This is the front end of a double-acting air cylinder. It guides the rod, closes the barrel, admits air and bolts to the machine. Positions run from the bracket's seating face, positive towards the barrel.

- Nose: M22x1.5, 22 mm long, for a plate hole of 22.1 to 22.5 mm.
- Rod 9.98 mm; pressed bush of 12 mm outside, from -14 to +1; lip seal in a 14 mm groove, -20 to -16, its wiper in front.
- G1/8 fitting at +8, square to the axis: stud 8 mm, washer 14 mm.
- Barrel 25 mm inside, 26.9 outside. Its end is bent inwards at 45 degrees to 22.4 mm diameter at +19.2. A 22x1.5 O-ring seals inside it.
- Snap-in bumper, 19 mm with a 19.8 mm bead, seated at +22.75.
- Proof pressure 15 bar; end blow about 1.9 kN.
- At most 70 g, within a 40 mm circle; wiped with detergent.
- 20,000 a year.

About 19 cm³ of metal would weigh some 150 g in stainless, against 51 g in aluminium 6061-T6. I turn it from bar, then mill, tap and anodise it.

The block is 30 mm across flats and 33.5 over corners, so each flat is 14.9 mm wide and seats the washer. The port is 8.5 mm deep for the 8 mm stud, with a relief for the tap's lead. A 3 mm drilling opens into a 12.2 mm bore round the rod. That gap has 39 mm² of area against the drilling's 7, so it doesn't throttle.

A 45 degree groove flank takes the barrel's lip. The collar beside it is rolled with a vee 1.25 mm deep, which closes a ridge over the lip so it can't open. The O-ring groove's root of 22.6 mm squeezes the 1.5 mm cord to 1.2. A 20 mm undercut holds the bumper's bead.

The model, in build123d:

```python
"""Front cover."""

from math import cos, radians, sin, tan
from build123d import *

BORE, STROKE = 25, 50
TRAVEL = STROKE + 0.5  # the middle of the stroke's tolerance, +1/0
EDGE = 0.3  # chamfer on turned edges
BLOCK_D, BLOCK_AF, BLOCK_L = 33.5, 30, 16
NOSE_D = 22
NOSE_L = 22
NOSE_CHAMFER = 1.1
REGISTER_L, NOSE_RELIEF_D, NOSE_RELIEF_W = 1.5, 19.7, 2  # the register centres the bracket
PORT_D = 9.73
PORT_MOUTH = 10.5
PORT_Z = 8
PORT_DEPTH, AIR_D, AIR_MOUTH = 8.5, 3, 3.4  # flat floor with the air drilling; room for an ISO 1179 stud, 8 long
PORT_RELIEF_D, PORT_RELIEF_W = 10, 2.8  # takes the tap's lead: six full turns, and no run-out to jam on
COLLAR_L = 2.5  # a 90 degree roller sinks a vee into it, which throws a ridge over the barrel's end
SPIGOT_D, SPIGOT_L, LEAD_IN = BORE - 0.05, 9, 0.7
ROLL_D, ROLL_SEAT, ROLL_ANGLE = 22.4, 0.7, 45  # groove whose flanks hold the barrel's lip both ways
ORING_ROOT, ORING_Z, ORING_W = 22.6, 21.8, 2
CHAMBER_D = 12.2
MOUTH_D = 11.5  # room for the wiper lip
THROAT_D, GLAND_D, GLAND_Z, GLAND_W = 10.6, 14, -20, 4  # rod seal groove
BUSH_D, BUSH_L, BUSH_Z = 12, 15, -14  # ISO 3547 wrapped bush in an H7 seat
BUMPER_D = 19
BUMPER_H = 3
BUMPER_PROUD = 0.75
UNDERCUT_D, UNDERCUT_W = 20, 1.3
PISTON_L = 13
BARREL_D = 26.9
FUNNEL_D, FUNNEL_L = 26.2, 1.6  # lead-in that opens wider than O-rings and piston seal
PORT_THREAD = PORT_DEPTH - PORT_RELIEF_W
BARREL_Z = BLOCK_L + COLLAR_L
WALL = (BARREL_D - BORE) / 2
LIP_Z = BARREL_Z + ROLL_SEAT
FLANK_Z, KNEE_Z = (LIP_Z + (d - ROLL_D) / 2 / tan(radians(ROLL_ANGLE)) for d in (SPIGOT_D, BORE))
INNER_Z = BLOCK_L + SPIGOT_L
BUMPER_Z = INNER_Z + BUMPER_PROUD - BUMPER_H
PISTON_Z = INNER_Z + BUMPER_PROUD + TRAVEL
BODY_L = PISTON_Z + PISTON_L + BUMPER_PROUD + INNER_Z
NOSE = [(NOSE_D / 2 - NOSE_CHAMFER, -NOSE_L), (NOSE_D / 2, NOSE_CHAMFER - NOSE_L), (NOSE_D / 2, 0),
        (BLOCK_D / 2 - EDGE, 0), (BLOCK_D / 2, EDGE)]
SPIGOT = [(SPIGOT_D / 2 - EDGE, INNER_Z), (SPIGOT_D / 2, INNER_Z - LEAD_IN), (SPIGOT_D / 2, FLANK_Z),
          (ROLL_D / 2, LIP_Z)]
BLOCK_END = [(BARREL_D / 2, BLOCK_L), (BLOCK_D / 2 - EDGE, BLOCK_L), (BLOCK_D / 2, BLOCK_L - EDGE)]
RECESS = [(BUMPER_D / 2 + EDGE, INNER_Z), (BUMPER_D / 2, INNER_Z - LEAD_IN), (BUMPER_D / 2, BUMPER_Z)]
ROLL_SIN, ROLL_COS = sin(radians(ROLL_ANGLE)), cos(radians(ROLL_ANGLE))
LIP = [(ROLL_D / 2 + back * ROLL_SIN + out * ROLL_COS, LIP_Z + back * ROLL_COS - out * ROLL_SIN)
       for back, out in ((0, (BARREL_D - FUNNEL_D) / 2), (FUNNEL_L, WALL))]
ROLLED_COLLAR = [*LIP, (BARREL_D / 2, LIP_Z), (BARREL_D / 2, BARREL_Z),
                 ((BARREL_D - COLLAR_L) / 2, BLOCK_L + COLLAR_L / 2)]


def half_section(*points):
    """A face of (radius, z) corners, to revolve about z."""
    with BuildSketch(Plane.XZ) as sketch:
        Polygon(*points, align=None)
    return sketch.sketch


def band(outer, inner, z, width):
    """The half section of a plain ring or groove."""
    return half_section((inner / 2, z), (outer / 2, z), (outer / 2, z + width), (inner / 2, z + width))


def cover(collar):
    """The outside, with the collar drawn as rolled onto the barrel, and the bumper recess and port."""
    port = Plane((BLOCK_AF / 2, 0, PORT_Z), z_dir=(1, 0, 0))
    with BuildPart() as part:
        revolve(half_section((0, -NOSE_L), *NOSE, *reversed(SPIGOT + collar + BLOCK_END), (0, INNER_Z)))
        revolve(band(NOSE_D, NOSE_RELIEF_D, -REGISTER_L, -NOSE_RELIEF_W), mode=Mode.SUBTRACT)
        revolve(band(BORE, ORING_ROOT, ORING_Z, ORING_W), mode=Mode.SUBTRACT)
        revolve(half_section((0, INNER_Z), *RECESS, (0, BUMPER_Z)), mode=Mode.SUBTRACT)
        revolve(band(UNDERCUT_D, 0, BUMPER_Z, UNDERCUT_W), mode=Mode.SUBTRACT)
        Box(BLOCK_AF, BLOCK_AF, BODY_L, mode=Mode.INTERSECT)
        with Locations(port):
            CounterSinkHole(PORT_D / 2, PORT_MOUTH / 2, PORT_THREAD, 90)
        with BuildSketch(port.offset(-PORT_DEPTH)):
            Circle(PORT_RELIEF_D / 2)
        extrude(amount=PORT_RELIEF_W, mode=Mode.SUBTRACT)
        with Locations(port.offset(-PORT_DEPTH)):
            CounterSinkHole(AIR_D / 2, AIR_MOUTH / 2, BLOCK_AF / 2 - PORT_DEPTH, 90)
    return part.part


collar = ROLLED_COLLAR

with BuildPart() as part:
    add(cover(collar))
    Hole(THROAT_D / 2)
    with Locations(Plane.XY.offset(INNER_Z)):
        CounterBoreHole(BUSH_D / 2, CHAMBER_D / 2, INNER_Z - BUSH_Z - BUSH_L, INNER_Z - BUSH_Z)
    with Locations(Plane.YX.offset(NOSE_L)):
        CounterSinkHole(MOUTH_D / 2, MOUTH_D / 2 + EDGE, NOSE_L + GLAND_Z, 90)
    revolve(band(GLAND_D, 0, GLAND_Z, GLAND_W), mode=Mode.SUBTRACT)

result = part.part
```
